- Fixes the angle of a motor mount on its round arm tube, and keeps the mount from sliding off.
- Heights are from the tube's axis. The key enters from above.
- Mount: 3 mm reamed hole, under a recess 5 mm across whose floor lies at 14.2 mm. The motor plate closes the recess at 15 mm.
- Tube: outer radius 12.5 mm, wall 0.7 mm, 3 mm reamed hole.
- Sleeve inside the tube: 4 mm hole, inner radius 10.65 mm. Motor leads run within it, so nothing may reach that far.
- Twist on the mount: up to 1.9 N m.
- Rotor vibration is constant.
- 300 a year.

With 1.9 N m at a radius of 12.5 mm the key carries about 150 N. A 2.95 mm shank has 6.8 mm², so it shears at 22 MPa. The thin tube is the harder test: on its 0.7 mm wall the key presses with about 74 MPa, which aluminium takes easily.

The shank is 3 mm long and ends at 11.2 mm from the axis. It passes right through the tube's wall and stops short of the leads. Its end has a 0.3 mm chamfer to find the second hole.

The head, 4.5 mm across and 0.7 mm high, lies 0.1 mm below the motor plate, which shuts it in. It needs no thread or glue, and can't hold the plate off its seat. Turned from 7075-T6 bar and parted off, it is one short operation.

CAD program (FreeCAD, mm):

```python
"""Mount key. Clocks the mount on its tube and keeps it on; the motor plate shuts it in. Origin under its head."""

import FreeCAD as App
import Part
from FreeCAD import Vector

edge_break = 0.3
pin_play = 0.05  # of the key in its reamed holes: leaves the mount about 0.2 degrees of roll either way
key_hole = 3  # reamed
key_length = 3
key_head = (4.5, 0.7)  # diameter and height
key_d = key_hole - pin_play

key = Part.makeCylinder(key_d / 2, key_length - edge_break, Vector(0, 0, -key_length + edge_break))
tip = Part.makeCone(key_d / 2 - edge_break, key_d / 2, edge_break, Vector(0, 0, -key_length))
head = Part.makeCylinder(key_head[0] / 2, key_head[1])
key = key.multiFuse([tip, head]).removeSplitter()

result = key
Part.show(result)
```
